We need the lid of a robot's round base, 20 a year. Datum: its centre, with the front at −Y.

Below it stand six posts with M5 threads, on radius 158 every 60° from 30° off the front, and a ring with nine M4 threads on radius 190, every 40° from 20°. Their fixings must end flush on top.

Above it stand eight M5 posts at (±39.5, ±29.5), (±168, 25) and (±60, 165), two M4 straps at (±180, 0), and a scanner with M3 threads at (−20, −149) and (20, −177). All these are screwed from below. Three 22 mm panel switches sit at (93, 77), (55, 75) and (0, 165), an M25 gland at (−74, 52), and cables with plugs pass a 30 mm hole in the centre.

A push on the robot can lift the two front central posts with 650 N together. Wet air, splashes, bare hands on the rim. Stay within 420 mm diameter.

A flat disc with many holes suits laser cutting, with no tool to pay for at 20 a year. I choose stainless steel 304, because it stands splashes bare and hands can't wear a coating off.

The disc is 400 mm across, which leaves 10 mm outside the ring's screw circle. It is 4 mm thick. An M5 countersink is 2.85 mm deep, so 1.15 mm of straight hole remains below it; in 3 mm the cone would come out almost at a knife edge.

As a disc held on radius 158 and lifted over a middle patch of radius 50, it sees about 50 MPa under 650 N, a quarter of its yield, which leaves room for the higher stress beside the holes.

The fifteen fixings to posts and ring are countersunk from above. Those for the parts on top are plain clearance holes: 5.5, 4.5 and 3.4 mm. The switches get 22.5 mm and the gland 25.3 mm. Both rim edges have a 0.4 mm chamfer for the hands.

The part in build123d (millimetres):

```python
"""Top plate."""

import math
from build123d import *

CLEAR = {2: 2.4, 3: 3.4, 4: 4.5, 5: 5.5, 6: 6.6}
SUNK = 2.24  # ISO 10642 head, in diameters
EDGE_BREAK = 0.4  # on both edges of the rim
DRUM_R = 200
TOP_T = 4
RIM_SCREW_R = 190
RIM_SCREW_ANGLES = (20, 60, 100)
SPACER_R = 158
SPACER_ANGLE = 30
THIRDS = (0, 120, 240)
COLUMN_W = 100
COLUMN_DEEP = 80
COLUMN_CORNER = 10
COLUMN_PLAY = 0.5
SIDE_SUPPORT = (168, 25)
REAR_SUPPORT = (60, 165)
STAY_SCREW_X = 180
SCANNER_Y = -167
SCANNER_SCREWS = ((-20, 18), (20, -10))
STOP_AT = (93, 77)
SWITCH_AT = (55, 75)
GLAND_AT = (-74, 52)
RESET_AT = (0, 165)
GLAND_D = 25
BUTTON_HOLE = 22.5  # 22 mm panel devices
CABLE_HOLE = 30


def around(r, angles):
    """Points at radius r; angle 0 is the robot's front."""
    return [(r * math.sin(math.radians(a)), -r * math.cos(math.radians(a))) for a in angles]


def corners(x, y, middle=0):
    return [(i * x, middle + j * y) for j in (-1, 1) for i in (-1, 1)]


def both(*points):
    return [(i * x, y) for x, y in points for i in (-1, 1)]


RIM_SCREWS = around(RIM_SCREW_R, [a + b for a in THIRDS for b in RIM_SCREW_ANGLES])
SPACERS = around(SPACER_R, [a + b for a in THIRDS for b in (-SPACER_ANGLE, SPACER_ANGLE)])
STAY_SCREWS = both((STAY_SCREW_X, 0))
SUPPORTS = corners(COLUMN_W / 2 - COLUMN_CORNER - COLUMN_PLAY, COLUMN_DEEP / 2 - COLUMN_CORNER - COLUMN_PLAY) + both(SIDE_SUPPORT, REAR_SUPPORT)
SCANNER_HOLES = [(x, SCANNER_Y + y) for x, y in SCANNER_SCREWS]
CUT = Mode.SUBTRACT


def rod(d, z0, z1, mode=Mode.ADD):
    with Locations((0, 0, (z0 + z1) / 2)):
        Cylinder(d / 2, abs(z1 - z0), mode=mode)


def holes(places, d, z0, z1):
    with Locations(*places):
        rod(d, z0, z1, CUT)


def countersunk(points, d, top):
    with Locations(*[(x, y, top) for x, y in points]):
        CounterSinkHole(CLEAR[d] / 2, SUNK * d / 2, top + 1, 90)


def round_plate(t):
    """Its rim lies open to the hand, and is chamfered on both sides."""
    with BuildPart() as plate:
        rod(2 * DRUM_R, 0, t)
        chamfer(plate.edges().filter_by(GeomType.CIRCLE), EDGE_BREAK)
    return plate.part


with BuildPart() as plate:
    add(round_plate(TOP_T))
    for d, points in ((CABLE_HOLE, [(0, 0)]), (BUTTON_HOLE, [STOP_AT, SWITCH_AT, RESET_AT]), (GLAND_D + 0.3, [GLAND_AT]),
                      (CLEAR[5], SUPPORTS), (CLEAR[4], STAY_SCREWS), (CLEAR[3], SCANNER_HOLES)):
        holes(points, d, 0, TOP_T)
    countersunk(SPACERS, 5, TOP_T)
    countersunk(RIM_SCREWS, 4, TOP_T)

result = plate.part
```
